- Holds two circuit boards side by side, upright, facing the rear hatch of a robot's torso.
- Datum: the torso's middle plane, the boards' common centre height, and the boards' front faces.
- Board A: 132 x 58 mm, centre 58 mm to one side. Board B: 62 x 58 mm, centre 43 mm to the other. Each has four 3.2 mm holes, 4 mm in from its edges, and needs 5 mm free in front for solder joints.
- Neighbours: two shoulder blocks with inner faces 264 mm apart, reaching from 13 mm below the centre height to 42 mm above it. Each is 12 mm thick and has two countersunk 3.4 mm holes, 17.5 mm ahead of the boards, at 1 mm below and 24 mm above the centre height. A heat spreader's flanges lie on the same inner faces, and end 23.5 mm ahead of the boards.
- Load: the boards' weight, and jolts when the robot falls.
- Yearly need: 4.

The rack has to bridge 264 mm between two blocks and carry eight board fixings, with little load. One 3 mm sheet of 5052 does it, laser-cut and bent forward at both ends; the alloy takes the 4 mm inside radius. The flanges are 18 mm deep and tapped M3, so the screws come in through the blocks from outside and no nut has to be held inside the torso.

The web is 62 mm high. The flanges take only its upper 39 mm, because the shoulder blocks end above its lower edge.

Three windows leave 12 mm rails along top and bottom, and uprights between them. The board holes fall on the middle of the rails. The windows save 38 x 192 x 3 mm of aluminium, about 59 g. Clinched standoffs in 4.2 mm holes hold the boards 5 mm off the web, clear of their solder joints.

The part in OpenSCAD (millimetres):

```openscad
/*
Board rack. Seen from behind; it spans from one shoulder block to the other, and its flanges point forward.

x = 0 is the torso's middle plane, with board A at +x, on the right; the boards' centre height is y = 201; z points back from the web's rear face, which lies 5 mm ahead of the boards' front faces.
RACK_Y and the first figure of each pair in RACK_SCREWS count back from a plane 50.5 mm ahead of the boards' front faces; RACK_WINDOWS, POWER_BOARD_X and LOGIC_BOARD_X count to the left.
*/

$fn = 96;
eps = 0.01;

CLINCH_HOLE = 4.2;  // self-clinching M3 nuts and standoffs
SCREW_HOLE = 3;
BLOCK_X = 132;
SPREADER_T = 3;
SPREADER_R = 4;

// carries both boards, facing the hatch
RACK_Y = 45.5;
RACK_Z = [170, 232];
RACK_FLANGE = [193, 18];
RACK_SCREWS = [[33, 200], [33, 225]];
RACK_RAIL = 12;
RACK_WINDOWS = [[-113, -3], [23, 63], [77, 119]];

BOARD_Z = 201;
BOARD_INSET = 4;
POWER_BOARD = [132, 58];
POWER_BOARD_X = -58;
LOGIC_BOARD = [62, 58];
LOGIC_BOARD_X = 43;

function corners(width, height, x = 0, y = 0) =
    [for (a = [-1, 1], b = [-1, 1]) [x + a * width / 2, y + b * height / 2]];

function board_holes(size, x = 0, z = 0) =
    corners(size[0] - 2 * BOARD_INSET, size[1] - 2 * BOARD_INSET, x, z);

BOARD_HOLES = concat(
    board_holes(POWER_BOARD, -POWER_BOARD_X, BOARD_Z),
    board_holes(LOGIC_BOARD, -LOGIC_BOARD_X, BOARD_Z)
);  // seen from behind

web = BLOCK_X - SPREADER_T - SPREADER_R;
foot = RACK_Z[0];
top = RACK_Z[1];

// A rectangle that stands on y = 0, with its two lower corners rounded.
module round_footed(half, height, r) {
    hull() {
        for (s = [-1, 1])
            translate([s * (half - r), r]) circle(r);
        translate([-half, r]) square([2 * half, height - r]);
    }
}

// A rectangle between two widths and two heights.
module window(x0, x1, y0, y1, r) {
    translate([min(x0, x1) + r, min(y0, y1) + r])
        offset(r = r)
            square([abs(x1 - x0) - 2 * r, abs(y1 - y0) - 2 * r]);
}

// The section of a bent channel that lies on its web.
module channel(half, height, wall, radius) {
    difference() {
        round_footed(half, height, radius + wall);
        translate([0, wall]) round_footed(half - wall, height, radius);
    }
}

module rack() {
    difference() {
        union() {
            translate([0, foot, -SPREADER_T])
                linear_extrude(SPREADER_T)
                    round_footed(web, top - foot, 3);
            translate([0, RACK_FLANGE[0], 0])
                rotate([-90, 0, 0])
                    linear_extrude(top - RACK_FLANGE[0])
                        channel(BLOCK_X, RACK_FLANGE[1], SPREADER_T, SPREADER_R);
        }

        translate([0, 0, -SPREADER_T - eps])
            linear_extrude(SPREADER_T + 2 * eps) {
                for (w = RACK_WINDOWS)
                    window(-w[0], -w[1], foot + RACK_RAIL, top - RACK_RAIL, 5);
                for (p = BOARD_HOLES)
                    translate(p) circle(d = CLINCH_HOLE);
            }

        // each screw hole runs through both flanges
        for (p = RACK_SCREWS)
            translate([0, p[1], p[0] - RACK_Y])
                rotate([0, 90, 0])
                    cylinder(d = SCREW_HOLE, h = 2 * (BLOCK_X + eps), center = true);
    }
}

rack();
```
